The thumb screw of a carpet knife has a steel stud, a folding half ring to turn it by, and between them this head. Heights are from the handle's joint face, on the screw's axis.

- Seat on the cover: height 7 mm, hole 6.25 mm, in a pocket 19.8 mm wide.
- Stud: 6 mm shank; hexagon 8 mm across flats, from 7.9 to 9.7 mm.
- Ring: 2.7 mm thick, hinge axis at 11.35 mm, octagonal opening 15 mm across flats. It must lie flat on the head to either side.
- Ring's knuckles: 7.35 to 10.3 mm from the centre, sweeping a radius of 2.15 mm.
- Two 2 x 6 mm hinge pins reach in to 4.2 mm from the centre and turn in the head. An O-ring of 0.6 mm cord sits between each knuckle and the head.
- Top: 13.5 mm at most.
- Load: 1 N m, 800 N pull. A coin must also turn it.
- 50,000 a year.

I cast the head in zinc directly round the stud's hexagon, which fixes the two without a joining step. There is 0.9 mm of zinc under the hexagon, and the 800 N presses on 27 mm² there, about 30 MPa. A 12 mm shoulder passes the pull to the cover.

An 18.6 mm flange fits the pocket and carries the folded ring at 10 mm. From it rises an octagon 13.6 mm across flats at the top; its draft widens it downward, which leaves at least 0.6 mm to the ring's opening on each side. The flats leave about 0.5 mm to the knuckles, so the O-rings are squeezed and hold the ring by friction. A round groove across the flange gives the knuckles room to turn.

The top is at 13.1 mm, with a 2 mm coin slot and a short cross slot. The pin seats are drilled at 2.1 mm for a running fit and end about 1 mm short of the cross slot. Nickel plating covers head and stud together.

The part in CadQuery (millimetres):

```python
"""Screw head."""

import math
import cadquery as cq

DRAFT = 2
POCKET_FLOOR = 7
SHANK_D = 6  # the stud's shank, ground to h7
HEX_AF, HEX_Z, HEX_H = 8, 7.9, 1.8  # keys the stud in the head
SHOULDER_D, SHOULDER_H = 12, 0.3
FLANGE_D, FLANGE_TOP, HEAD_TOP, OCTAGON_AF = 18.6, 10, 13.1, 13.6
COIN_W, COIN_DEPTH, CROSS_L, CROSS_W, CROSS_DEPTH = 2, 1.7, 5.6, 1.3, 2.5
RING_W = 20.4
RING_T = 2.7
NIB_R = 2.15
HINGE_Z = FLANGE_TOP + RING_T / 2
PIN_D = 2
PIN_L = 6
PIN_SEAT_D, PIN_SEAT_END = PIN_D + 0.1, 3.5


def head_casting():
    """The head as cast, with the stud's room still filled."""
    underside = POCKET_FLOOR + SHOULDER_H
    flange = (
        cq.Workplane("XY", origin=(0, 0, underside))
        .circle(FLANGE_D / 2)
        .extrude(FLANGE_TOP - underside, taper=DRAFT)
        .edges(">Z")
        .fillet(0.4)
    )
    # room for the knuckles
    knuckles = (
        cq.Workplane("XZ", origin=(0, 0, HINGE_Z))
        .circle(NIB_R + 0.15)
        .extrude(RING_W / 2, both=True)
    )

    octagon_h = HEAD_TOP - underside - 1
    octagon_base_af = OCTAGON_AF + 2 * octagon_h * math.tan(math.radians(DRAFT))
    octagon = (
        cq.Workplane("XY", origin=(0, 0, underside + 1))
        .polygon(8, octagon_base_af, circumscribed=True)
        .extrude(octagon_h, taper=DRAFT)
        .faces(">Z")
        .edges()
        .fillet(0.3)
    )

    # coin slot
    coin_floor_w = COIN_W - 2 * COIN_DEPTH * math.tan(math.radians(5))
    coin_slot = (
        cq.Workplane("YZ")
        .polyline(
            [
                (-COIN_W / 2, HEAD_TOP),
                (-coin_floor_w / 2, HEAD_TOP - COIN_DEPTH),
                (coin_floor_w / 2, HEAD_TOP - COIN_DEPTH),
                (COIN_W / 2, HEAD_TOP),
            ]
        )
        .close()
        .extrude(FLANGE_D / 2, both=True)
    )
    # cross slot
    cross_slot = (
        cq.Workplane("XY", origin=(0, 0, HEAD_TOP - CROSS_DEPTH))
        .rect(CROSS_W - 0.3, CROSS_W)
        .workplane(offset=CROSS_DEPTH)
        .rect(CROSS_W, CROSS_L)
        .loft(ruled=True)
    )
    shoulder = (
        cq.Workplane("XY", origin=(0, 0, POCKET_FLOOR))
        .circle(SHOULDER_D / 2)
        .extrude(SHOULDER_H)
    )
    return (
        flange.cut(knuckles)
        .union(octagon)
        .cut(coin_slot)
        .cut(cross_slot)
        .union(shoulder)
    )


stud = (
    cq.Workplane("XY", origin=(0, 0, POCKET_FLOOR))
    .circle(SHANK_D / 2)
    .extrude(HEX_Z - POCKET_FLOOR)
    .union(
        cq.Workplane("XY", origin=(0, 0, HEX_Z))
        .polygon(6, HEX_AF / math.cos(math.radians(30)))
        .extrude(HEX_H)
    )
)

head = head_casting().cut(stud)
for side in (-1, 1):
    pin_seat = (
        cq.Workplane("XZ", origin=(0, -side * PIN_SEAT_END, HINGE_Z))
        .circle(PIN_SEAT_D / 2)
        .extrude(side * PIN_L)
    )
    head = head.cut(pin_seat)

result = head
```
